Housing and air cylinder of a robot tool changer; 800 a year. Heights run from the robot face, angles from its dowel.

- Robot: ISO 9409-1-63-4-M6, screws at 45°; 6 mm dowel, 7 proud, radius 31.5.
- Tool face: height 32.5.
- Piston: head 38, nose 27, stop face at 18.2; head ring stays above 7.
- Rear cover: rim 55 × 2.4, sunk 0.2 into the robot face; four M3 on a 47.2 circle at 45°; O-ring 39 × 1.5.
- Lock cap: 43.5 × 2.2, 0.3 below the tool face; six M3 on 35.5 at ±35°, ±90°, ±145°.
- Bushings: 9.5 × 8, radius 31.5 at -95° and 28 at 87.5°; 1,715 N sideways each.
- Four tool air holes: radius 26.7, ±67° and ±113°; O-rings 3.5 × 1.8.
- M5 side ports for these, lock and unlock; 6 bar.
- Module at 180°: 32 × 12 × 11 high, corners rounded 3, M2.5 screws 27 apart at 22 from the axis; wires leave below.
- Under 300 g.

The mass limit calls for aluminium. 6061-T6 resists stress corrosion round pressed bushings. At 800 a year it is turned from bar, milled from both faces and hard anodised; the piston bores are cut 0.03 mm wider for the coat. The bushing seats and the dowel slot are cut to their final size and masked, so they stay bare: coated, the slot would shrink from 6.03 to 6.00 mm and refuse a 6 m6 dowel, and the bushings, up to 0.025 mm tight in bare metal, would be up to 0.055 mm tight.

The M6 counterbores span 73.5 mm, so the outside is 75 mm. The dowel gets a radial slot, because the cover's pilot already centres the plate.

The module sits on ledges at height 21, with a 27 mm wide wire well between them. The well's back wall is crowned round the cylinder and leaves about 1.6 mm, or 1.2 mm at the bore's wider mouth. At 6 bar the mouth sees 0.6 × 19.4/1.16 = 10 MPa.

Lock air enters the bore's wider mouth and unlock air the step's face, so the piston's ring never crosses a hole. The nose seal has its groove in the body. Face-seal recesses are undercut from 7.3 to 6.6 mm at the mouth, which holds a 7.1 mm ring. Below each bushing a 7.5 mm hole leaves room for the pin's tip and a puller.

The model, in CadQuery:

```python
"""Body."""

import math
import cadquery as cq

EDGE = 0.3  # broken edges
SMALL_EDGE = 0.2
SEAL_LEAD, SEAL_LEAD_RISE = 0.8, 0.4  # length and rise of a lead-in that an O-ring passes
ROOT = 0.4  # radius in turned corners
DRILL_POINT = 140
BODY_D, BODY_H, RIM_CHAMFER = 75, 32.5, 0.5
HARD_COAT = 0.03  # the coat narrows a bore by this much; the bushing seats and the dowel slot are masked, and cut to final size
MOUNT_CIRCLE, MOUNT_COUNT, MOUNT_START = 63, 4, 45
MOUNT_CBORE_D = 10.5
MOUNT_HOLE_D, MOUNT_CBORE_DEPTH = 6.4, 7
DOWEL_SLOT_W, DOWEL_SLOT_L, DOWEL_SLOT_DEPTH, DOWEL_ROOM = 6.03, 7.5, 8, 0.2  # room between the dowel and the slot's inner end
SLOT_AT = ((MOUNT_CIRCLE + DOWEL_SLOT_L - DOWEL_SLOT_W) / 2 - DOWEL_ROOM, 0)
MOUTH_X, POCKET_BACK_X = -32, -18.8
MOUTH_RUN_OUT = 25  # the flat across the mouth runs out past the rim
POCKET_W, LEDGE_Z = 33, 21
WELL_W, WELL_BACK_W, WELL_FLOOR_Z = 27, 21, 5.8  # the wire well under the ledges
WELL_BEND_X, WELL_BEND_R, BOSS_R = -27, 4, 3
WELL_BACK_X, WELL_CROWN_W, WELL_CROWN_R, WELL_SLANT = -20.6, 6, 12, 17  # the well's back wall is crowned round the cylinder
POCKET_CORNER_R, POCKET_FLOOR_R, MOUTH_R = 3.2, 0.5, 0.5
MODULE_HOLES = [(-22, side * WELL_W / 2) for side in (1, -1)]
MODULE_THREAD, MODULE_TAP_DRILL, MODULE_THREAD_DEPTH, MODULE_DRILL_DEPTH = 2.5, 2.05, 5, 6.5
SCREW_D = 3
SCREW_TAP_DRILL, SCREW_THREAD_DEPTH, SCREW_DRILL_DEPTH = 2.5, 7, 8.5
CAP_SEAT_D = 43.5
CAP_T = 2.2
CAP_SINK = 0.3  # the tool plate bears on the body, never on the cap
CAP_SCREW_CIRCLE, CAP_SCREW_ANGLES = 35.5, (35, 90, 145, -145, -90, -35)
CAP_SEAT_Z = BODY_H - CAP_SINK - CAP_T
BUSH_PLACES = ((31.5, -95), (28, 87.5))  # radius, angle
BUSH_SEAT_D = 9.5
BUSH_SINK = 0.5
BUSH_L = 8
PIN_ROOM_D, PIN_ROOM_DEPTH = 7.5, 10.5  # for the tip of the tool's pin, and for a puller behind a worn bushing
AIR_R, AIR_SPREAD, AIR_PORT_Z, AIR_D = 26.7, 23, 15.4, 3
AIR_ANGLES = [side * 90 + way * AIR_SPREAD for side in (-1, 1) for way in (-1, 1)]
SEAL_RECESS_D, SEAL_RECESS_DEPTH, SEAL_RECESS_ANGLE = 7.3, 1.4, 76  # undercut keeps the ring in
SPOTFACE_D, SPOTFACE_DEPTH = 11.5, 0.7
PORT_THREAD, PORT_TAP_DRILL, PORT_MOUTH_D = 5, 4.2, 6
PORT_THREAD_DEPTH, AIR_PORT_DEPTH = 6.5, 12.5
PORT_SEAT_R = BODY_D / 2 - SPOTFACE_DEPTH
BORE_D = 38
NOSE_BORE_D = 27
STEP_Z = 18.2
BORE_START_Z = 7  # the sealing bore begins here, above a wider mouth
RING_CORD, GROOVE_W = 1.5, 2  # the two sliding rings are greased, and drag with about 40 N
SLIDING_GLAND, STILL_GLAND = 1.3, 1.15  # from a groove's root to the face it seals: 13% and 23% of squeeze
COVER_RING_ID = 39
NOSE_GROOVE_Z = 20.3
LOCK_PORT, UNLOCK_PORT = (-16, 6.8), (16, 18.6)  # angle, height; a fitting's hexagon turns clear of the robot's flange
LOCK_FEED_DROP = 1.2  # the lock feed starts on its port's flat floor, this far under the port's axis
DRIVE_SPOTFACE_D = 12  # seat of an M5 push-in fitting, 10 across flats
DRIVE_PORT_DEPTH, DRIVE_FEED_D, DRIVE_FEED_END_R = 8.5, 1.6, 17.5
NOSE_PLAY = 0.06
COVER_SEAT_D = 55
COVER_SEAT_DEPTH = 2.6
COVER_SCREW_CIRCLE, COVER_SCREW_COUNT, COVER_SCREW_START = 47.2, 4, 45


def polar(radius, angle):
    return radius * math.cos(math.radians(angle)), radius * math.sin(math.radians(angle))


def tan(angle):
    return math.tan(math.radians(angle))


def spaced(count, start=0):
    return [start + k * 360 / count for k in range(count)]


MOUNT_HOLES = [polar(MOUNT_CIRCLE / 2, a) for a in spaced(MOUNT_COUNT, MOUNT_START)]
CAP_SCREWS = [polar(CAP_SCREW_CIRCLE / 2, a) for a in CAP_SCREW_ANGLES]
COVER_SCREWS = [polar(COVER_SCREW_CIRCLE / 2, a) for a in spaced(COVER_SCREW_COUNT, COVER_SCREW_START)]
BUSHES = [polar(*place) for place in BUSH_PLACES]
AIR_HOLES = [polar(AIR_R, a) for a in AIR_ANGLES]
SEAL_MOUTH_D = SEAL_RECESS_D - 2 * SEAL_RECESS_DEPTH / tan(SEAL_RECESS_ANGLE)
AIR_DEPTH = BODY_H - AIR_PORT_Z
DRIVE_FEEDS = [(LOCK_PORT[0], LOCK_PORT[1] - LOCK_FEED_DROP), UNLOCK_PORT]
DRIVE_FEED_DEPTH = PORT_SEAT_R - DRIVE_FEED_END_R
COVER_RING_SEAT_R, COVER_RING_SEAT_Z = COVER_RING_ID / 2 + RING_CORD, COVER_SEAT_DEPTH + STILL_GLAND
BORE_R, NOSE_BORE_R, CAP_SEAT_R, COVER_SEAT_R = [(d + HARD_COAT) / 2 for d in (BORE_D, NOSE_BORE_D, CAP_SEAT_D, COVER_SEAT_D)]
NOSE_GROOVE_D = NOSE_BORE_D - NOSE_PLAY + 2 * SLIDING_GLAND + HARD_COAT
BORE_MOUTH_R = BORE_R + SEAL_LEAD_RISE
BODY_RIM = [(BODY_D / 2 - RIM_CHAMFER, 0), (BODY_D / 2, RIM_CHAMFER), (BODY_D / 2, BODY_H - RIM_CHAMFER), (BODY_D / 2 - RIM_CHAMFER, BODY_H)]
BODY_BORE = [
    (COVER_SEAT_R + SMALL_EDGE, 0), (COVER_SEAT_R, SMALL_EDGE), (COVER_SEAT_R, COVER_SEAT_DEPTH, ROOT),
    (COVER_RING_SEAT_R + SMALL_EDGE, COVER_SEAT_DEPTH), (COVER_RING_SEAT_R, COVER_SEAT_DEPTH + SMALL_EDGE), (COVER_RING_SEAT_R, COVER_RING_SEAT_Z, ROOT),
    (BORE_MOUTH_R + SMALL_EDGE, COVER_RING_SEAT_Z), (BORE_MOUTH_R, COVER_RING_SEAT_Z + SMALL_EDGE),
    (BORE_MOUTH_R, BORE_START_Z - SEAL_LEAD), (BORE_R, BORE_START_Z), (BORE_R, STEP_Z, ROOT),
    (NOSE_BORE_R + EDGE, STEP_Z), (NOSE_BORE_R, STEP_Z + EDGE)]
BODY_SEAT = [
    (CAP_SEAT_R + SMALL_EDGE, BODY_H), (CAP_SEAT_R, BODY_H - SMALL_EDGE), (CAP_SEAT_R, CAP_SEAT_Z, ROOT),
    (NOSE_BORE_R + EDGE, CAP_SEAT_Z), (NOSE_BORE_R, CAP_SEAT_Z - EDGE)]
POCKET_WALL = [(MOUTH_X, MOUTH_RUN_OUT), (MOUTH_X, POCKET_W / 2, MOUTH_R), (POCKET_BACK_X, POCKET_W / 2, POCKET_CORNER_R)]
WELL_WALL = [
    (MOUTH_X, MOUTH_RUN_OUT), (MOUTH_X, WELL_W / 2, MOUTH_R), (WELL_BEND_X, WELL_W / 2, WELL_BEND_R),
    (WELL_BEND_X + (WELL_W - WELL_BACK_W) / 2, WELL_BACK_W / 2, BOSS_R),
    (WELL_BACK_X + (WELL_BACK_W - WELL_CROWN_W) / 2 * tan(WELL_SLANT), WELL_BACK_W / 2, POCKET_CORNER_R), (WELL_BACK_X, WELL_CROWN_W / 2, WELL_CROWN_R)]


def outline(corners):
    """A sketch through the corners, rounded where a corner has a radius."""
    sketch = cq.Sketch().polygon([corner[:2] for corner in corners + corners[:1]])
    for u, v, *radius in corners:
        if radius:
            sketch = sketch.vertices(cq.selectors.NearestToPointSelector((u, v, 0))).fillet(radius[0]).reset()
    return sketch


def both_sides(wall):
    """A pocket's whole wall, from its +y half."""
    return [(x, -y, *radius) for x, y, *radius in wall] + wall[::-1]


def pocket_plan(wall):
    """A pocket seen from the coupling face, closed well outside the rim."""
    return outline([(-BODY_D, -MOUTH_RUN_OUT), *both_sides(wall), (-BODY_D, MOUTH_RUN_OUT)])


def pocket_room(wall, floor):
    """The room inside a pocket's wall, with the cutter's radius along its floor."""
    return (
        cq.Workplane("XY", origin=(0, 0, floor))
        .placeSketch(pocket_plan(wall))
        .extrude(BODY_H - floor)
        .faces("<Z")
        .edges()
        .filter(lambda e: e.Center().x > -BODY_D / 2)
        .fillet(POCKET_FLOOR_R)
    )


def pocket_edge():
    """The chamfer round the pocket's top."""
    return cq.Workplane("XY", origin=(0, 0, BODY_H - EDGE)).placeSketch(pocket_plan(POCKET_WALL)).extrude(EDGE, taper=-45)


def dowel_slot():
    """The room of the slot, with its lead-in, up from z = 0."""
    lead_in = cq.Workplane("XY").slot2D(DOWEL_SLOT_L + 2 * EDGE, DOWEL_SLOT_W + 2 * EDGE).extrude(EDGE, taper=45)
    return cq.Workplane("XY").slot2D(DOWEL_SLOT_L, DOWEL_SLOT_W).extrude(DOWEL_SLOT_DEPTH).union(lead_in)


def bored(*steps, mouth=0.0, point=True):
    """Half section of a hole that runs down from z = 0: (diameter, depth) steps, a chamfered mouth and the drill's point."""
    corners, top = [(0, 0), (steps[0][0] / 2 + mouth, 0)], mouth
    for d, depth in steps:
        corners += [(d / 2, -top)] * bool(top) + [(d / 2, -depth)]
        top = depth
    return corners + [(0, -top - point * steps[-1][0] / 2 / tan(DRILL_POINT / 2))]


def hole(corners):
    """The room that such a section sweeps."""
    return cq.Workplane("XZ").polyline(corners).close().revolve()


def radial(angle, radius, z):
    """A plane whose normal points away from the axis."""
    return cq.Plane(origin=(*polar(radius, angle), z), xDir=(0, 0, 1), normal=(*polar(1, angle), 0))


def on_face(room, z, places, turned_over=False):
    """Copies of a hole's room at places on a level face."""
    return cq.Workplane("XY").newObject(
        [room.val().moved(cq.Location((x, y, z), (1, 0, 0), 180 * turned_over)) for x, y in places])


def on_plane(room, plane):
    """A hole's room, sunk into a plane."""
    return cq.Workplane(obj=room.val().moved(plane.location))


screw_hole = hole(bored((SCREW_D, SCREW_THREAD_DEPTH), (SCREW_TAP_DRILL, SCREW_DRILL_DEPTH), mouth=SMALL_EDGE))
module_hole = hole(bored((MODULE_THREAD, MODULE_THREAD_DEPTH), (MODULE_TAP_DRILL, MODULE_DRILL_DEPTH), mouth=SMALL_EDGE))
mount_hole = hole(bored((MOUNT_CBORE_D, MOUNT_CBORE_DEPTH), (MOUNT_HOLE_D, BODY_H), mouth=EDGE))
bush_seat = hole(bored((BUSH_SEAT_D, BUSH_SINK + BUSH_L), (PIN_ROOM_D, PIN_ROOM_DEPTH), mouth=EDGE))
slot = dowel_slot()
seal_recess = hole([(0, 0), (SEAL_MOUTH_D / 2, 0), (SEAL_RECESS_D / 2, -SEAL_RECESS_DEPTH), (0, -SEAL_RECESS_DEPTH)])
air_hole = hole(bored((AIR_D, AIR_DEPTH)))
port_mouth = (PORT_MOUTH_D - PORT_THREAD) / 2
air_port = hole(bored((PORT_THREAD, PORT_THREAD_DEPTH), (PORT_TAP_DRILL, AIR_PORT_DEPTH), mouth=port_mouth))
lock_port = hole(bored((PORT_THREAD, PORT_THREAD_DEPTH), (PORT_TAP_DRILL, DRIVE_PORT_DEPTH), mouth=port_mouth, point=False))
unlock_port = hole(bored((PORT_THREAD, PORT_THREAD_DEPTH), (PORT_TAP_DRILL, DRIVE_PORT_DEPTH), mouth=port_mouth))
feed_hole = hole(bored((DRIVE_FEED_D, DRIVE_FEED_DEPTH)))
air_ports = [radial(angle, PORT_SEAT_R, AIR_PORT_Z) for angle in AIR_ANGLES]
drive_ports = [radial(angle, PORT_SEAT_R, z) for angle, z in (LOCK_PORT, UNLOCK_PORT)]
module_pocket = [pocket_room(POCKET_WALL, LEDGE_Z), pocket_room(WELL_WALL, WELL_FLOOR_Z), pocket_edge()]
nose_groove = cq.Workplane("XY", origin=(0, 0, NOSE_GROOVE_Z)).circle(NOSE_GROOVE_D / 2).extrude(GROOVE_W / 2, both=True)  # groove of the nose seal

body = cq.Workplane("XZ").placeSketch(outline(BODY_RIM + BODY_SEAT + BODY_BORE[::-1])).revolve().cut(nose_groove)
for room in module_pocket:
    body = body.cut(room)
body = (
    body
    .cut(on_face(module_hole, LEDGE_Z, MODULE_HOLES))
    .cut(on_face(mount_hole, BODY_H, MOUNT_HOLES))
    .cut(on_face(bush_seat, BODY_H, BUSHES))
    .cut(on_face(seal_recess, BODY_H, AIR_HOLES))
    .cut(on_face(air_hole, BODY_H, AIR_HOLES))
    .cut(on_face(screw_hole, CAP_SEAT_Z, CAP_SCREWS))
    .cut(on_face(screw_hole, COVER_SEAT_DEPTH, COVER_SCREWS, turned_over=True))
    .cut(slot.translate((*SLOT_AT, 0)))
)
for place in air_ports:
    body = body.cut(cq.Workplane(place).circle(SPOTFACE_D / 2).extrude(2 * SPOTFACE_DEPTH))
    body = body.cut(on_plane(air_port, place))
for place, port in zip(drive_ports, (lock_port, unlock_port)):
    body = body.cut(cq.Workplane(place).circle(DRIVE_SPOTFACE_D / 2).extrude(2 * SPOTFACE_DEPTH))
    body = body.cut(on_plane(port, place))
for angle, z in DRIVE_FEEDS:
    body = body.cut(on_plane(feed_hole, radial(angle, PORT_SEAT_R, z)))

result = body
```
